The front deck of our rover carries the sensor tower and closes the equipment bay against rain. Coordinates are x from the centre line and y forward from midway between the axles.

It lies on two rails, 20 wide, centred at x ±194 and ending at y 268, with M5 screws at y 60 and 230. The tower box covers 276 x 295, from y 100 to 395. Its eight M5 screws come from above at x ±125, y 147.5, 212.5, 282.5 and 347.5, with no access for nuts below. The tower weighs 15 kg; allow three times its weight for shocks.

Three units stand inside the box, held by M4 screws from below at (±75, 312), (26, 204), (86, 204), (-87, 204) and (-37, 204). Six cables with plugs come up near (0, 140).

The front cover ends at y 281, 11 below the rails' tops, and a foam strip from y 268 to 288 must press on it. The arm box's floor starts at y -21. We build 12 a year.

With no reach to the underside, the tower's screws need threads in the deck itself. That settles the thickness: 6 mm gives an M5 more than seven turns.

Strength follows easily. Three times 15 kg is 441 N, half on each row of tower screws, 69 mm inside the rails. That bends the plate with 15 N m. Tower and rails overlap over 168 mm, of which the cable window takes 50, so the stress is about 21 MPa.

It stays a flat laser-cut blank in 5052, with threads tapped afterwards. The outline is 408 mm wide, the full span of the rails, from y -20 to 290. So it laps 9 mm over the front cover and backs the whole foam strip. Ahead of that it narrows to the tower's 276 mm and ends flush with the box at 395.

The cable window is 160 x 50 with 12 mm corners, wide enough for plugs, and an edge guard can follow it. The rail and unit screws have plain clearance holes.

CAD program (build123d, mm):

```python
"""Deck."""

from build123d import *

NOSE_Y = 426
COVER_T = 2
PAN_T = 3
PAN_NOSE = NOSE_Y - COVER_T - 1
RAIL = 20
RAIL_X = 194
RAIL_SCREW_Y = (60, 230)
DECK_T = 6
DECK_WIDE_END = 290
DECK_WINDOW, DECK_WINDOW_Y, WINDOW_R = (160, 50), 140, 12  # cable way
SHELF_DEPTH = 44
SHELF_Y = PAN_T - PAN_NOSE + SHELF_DEPTH - 20
BOX_Y = (-272, -18)
PANEL_T = 2
TOWER_WIDTH = 276
TOWER_Y = 100
TOWER_BOX_DEPTH = 295
SHELL_SCREW_X = 125
SHELL_FOOT_SCREW_Y = (-100, -35, 35, 100)
TOWER_MID = TOWER_Y + TOWER_BOX_DEPTH / 2
UNITS = {
    "Computer": ((200, 140, 66), (0, 312), 150),
    "Network switch": ((96, 56, 26), (56, 204), 60),
    "Lidar interface": ((76, 56, 26), (-62, 204), 50),
    "Arm controller": ((136, 100, 50), (100, -130), 80),
    "Arm contactor": ((56, 44, 62), (-100, -90), 40),
    "Arm fuse": ((64, 24, 28), (-100, -170), 48),
    "Bus hub": ((76, 40, 26), (-14, -165), 50),
    "Main contactor": ((56, 44, 62), (-110, -80), 40),
    "Junction block": ((64, 24, 28), (0, -110), 48),
    "Main fuse": ((64, 24, 28), (70, SHELF_Y), 48),
}
DECK_UNITS = list(UNITS)[:3]
CLEAR = {2: 2.4, 2.5: 2.9, 3: 3.4, 4: 4.5, 5: 5.5, 6: 6.6, 8: 9}
Z = Vector(0, 0, 1)
BELOW = (Align.CENTER, Align.CENTER, Align.MAX)
SIDES = (-1, 1)


def level(points, z, frame=Location()):
    return [(frame * Pos(x, y, z)).position for x, y in points]


def facing(point, out):
    return Plane(origin=point, z_dir=out).location


def holes(points, out, d, depth):
    """Plain holes into the face that looks along out."""
    with Locations(*[facing(p, out) for p in points]):
        Cylinder(d / 2, depth, align=BELOW, mode=Mode.SUBTRACT)


def outline(points, radius=0):
    with BuildSketch() as sketch:
        Polygon(*points, align=None)
        if radius:
            fillet(sketch.vertices(), radius)
    return sketch.sketch


def unit_screws(names):
    return [(UNITS[n][1][0] + side * UNITS[n][2] / 2, UNITS[n][1][1]) for n in names for side in SIDES]


DECK_SCREWS = [(side * RAIL_X, y) for side in SIDES for y in RAIL_SCREW_Y]
SHELL_FOOT_SCREWS = [(side * SHELL_SCREW_X, TOWER_MID + y) for side in SIDES for y in SHELL_FOOT_SCREW_Y]

wide, narrow = RAIL_X + RAIL / 2, TOWER_WIDTH / 2
half = [(wide, BOX_Y[1] - PANEL_T), (wide, DECK_WIDE_END), (narrow, DECK_WIDE_END), (narrow, TOWER_Y + TOWER_BOX_DEPTH)]
with BuildPart() as deck:
    extrude(outline(half + [(-x, y) for x, y in half[::-1]], 4), DECK_T)
    with BuildSketch():
        with Locations((0, DECK_WINDOW_Y)):
            RectangleRounded(*DECK_WINDOW, WINDOW_R)
    extrude(amount=DECK_T, mode=Mode.SUBTRACT)
    holes(level(DECK_SCREWS, DECK_T), Z, CLEAR[5], DECK_T)
    holes(level(SHELL_FOOT_SCREWS, DECK_T), Z, 5, DECK_T)
    holes(level(unit_screws(DECK_UNITS), DECK_T), Z, CLEAR[4], DECK_T)

result = deck.part
```
